- Each pipette has a volume counter with three of these, one per decimal place: 300,000 a year. Heights in mm from the ring's lower face.
- They turn on a fixed tube, 11.6 across, stacked 6.8 apart. The housing round them is at least 16.8 across.
- Pinions stand beside them on an axle 10.8 from the tube's axis: 8 teeth, module 0.75, 20°, 7.9 across the tips.
- The upper pinion's teeth span 5.8 to 7.8. It turns the ring by a tenth at each carry.
- The lower pinion's teeth span -1 to 1, every second one reaching 2.2. Once a turn the ring must turn it by a quarter, within 36°, and otherwise keep it still. The lowest ring has none.
- Ten figures, 3.7 round the ring and 2.5 along it, show through a mask from 2 to 5.6.
- A jam puts 6.7 N on a tooth (50 N mm at 7.5).

A ring must be driven at its top, drive at its foot, and show a figure between, all within 6.8 mm. It is built in four layers:

1. From 0 to 1.3 mm, two teeth. They move the lower pinion by two of its eight teeth, a quarter turn.
2. From 1.3 to 2.5 mm, a rim 16.4 mm across. The pinion's long teeth lie against it and can't turn, except at a gap between the two teeth.
3. From 2.5 to 5.5 mm, a smooth band. Ten places on 16.4 mm are 5.15 mm apart, enough for 3.7 mm figures.
4. From 5.5 to 6.8 mm, twenty teeth. Two of them are a tenth of a turn. The upper pinion overlaps them by 1 mm.

The bore is 11.75 mm at its tightest, 0.15 mm over the tube, and widens downward for draft. About 0.8 mm of wall is left under the teeth.

Moulded acetal runs without oil and gives fine teeth. These are short enough to leave the mould without draft. The lowest ring's two teeth do nothing, but one mould serves all three places.

CAD program (FreeCAD, mm):

```python
"""Digit ring."""

import FreeCAD as App
import Part
from FreeCAD import Vector
from math import acos, cos, pi, radians, sin, tan

DRAFT = 0.55
TUBE_D = 11.6
MODULE = 0.75
RING_TEETH = 20
RING_D = 16.4
ROOT_D = 13.4
RING_PITCH = 6.8
BAND = 1.3
LOCK = 1.2
TOOTH = 360 / RING_TEETH
RING_BORE = TUBE_D + 0.15
RING_GATE = RING_D / 2 - 0.4
DRUM_TOP = RING_PITCH - BAND
AXIS = Vector(0, 0, 1)


def taper(length):
    """What draft adds to a diameter over this length."""
    return 2 * length * tan(radians(DRAFT))


def tooth(teeth, shift, root, tip):
    """One 20 degree involute tooth on +X, thinned 0.03; the centre distance gives the rest of the backlash."""
    angle = radians(20)
    base = MODULE * teeth / 2 * cos(angle)
    involute = lambda a: tan(a) - a
    half = lambda r: (pi / 2 + 2 * shift * tan(angle) - 0.03 / MODULE) / teeth + involute(angle) - involute(acos(min(1, base / r)))
    flanks = [[Vector(r * cos(half(r)), side * r * sin(half(r)), 0) for r in (root - 0.1, base, (base + tip) / 2, tip + 0.02)] for side in (1, -1)]
    a, b = flanks
    edges = [
        Part.LineSegment(a[0], a[1]).toShape(),
        Part.Arc(a[1], a[2], a[3]).toShape(),
        Part.LineSegment(a[3], b[3]).toShape(),
        Part.Arc(b[3], b[2], b[1]).toShape(),
        Part.LineSegment(b[1], b[0]).toShape(),
        Part.LineSegment(b[0], a[0]).toShape(),
    ]
    return Part.Face(Part.Wire(edges))


def ring_tooth():
    return tooth(RING_TEETH, -0.15, ROOT_D / 2, RING_D / 2)


def tooth_gaps(count, height):
    """The space around this many neighbouring teeth, from the root outwards; the first tooth is half a pitch from +X."""
    space = Part.makeCylinder(RING_D / 2 + 1, height).cut(Part.makeCylinder(ROOT_D / 2, height))
    solid_tooth = ring_tooth().extrude(Vector(0, 0, height))
    space = space.cut([solid_tooth.rotated(Vector(), AXIS, i * TOOTH) for i in range(count)])
    return space.rotated(Vector(), AXIS, TOOTH / 2)


def ring_drum():
    """What every ring has: two teeth for each carry, the locking rim with a gap over them, and a smooth band for the hot-foiled numerals."""
    drum = Part.makeCylinder(RING_D / 2, RING_PITCH)

    # the locking rim is left standing, except over the carry teeth
    corners = [Vector(r * cos(radians(k * TOOTH / 2)), r * sin(radians(k * TOOTH / 2)), BAND)
               for r, k in ((3, 1), (RING_D, 1), (RING_D, 3), (3, 3))]
    gap = Part.Face(Part.makePolygon(corners + corners[:1])).extrude(Vector(0, 0, LOCK))
    rim = Part.makeCylinder(RING_D / 2 + 2, LOCK, Vector(0, 0, BAND)).cut(gap)
    drum = drum.cut(tooth_gaps(2, BAND + LOCK).cut(rim))

    # the gate is sunk between two numerals
    gate = Part.makeBox(1, 1.3, DRUM_TOP - BAND - LOCK, Vector(-RING_GATE - 1, -1.3 / 2, BAND + LOCK))
    return drum.cut(gate)


ring = ring_drum()
ring = ring.cut(tooth_gaps(RING_TEETH, BAND).translated(Vector(0, 0, DRUM_TOP)))
ring = ring.cut(Part.makeCone((RING_BORE + taper(RING_PITCH)) / 2, RING_BORE / 2, RING_PITCH))

result = ring
Part.show(result)
```
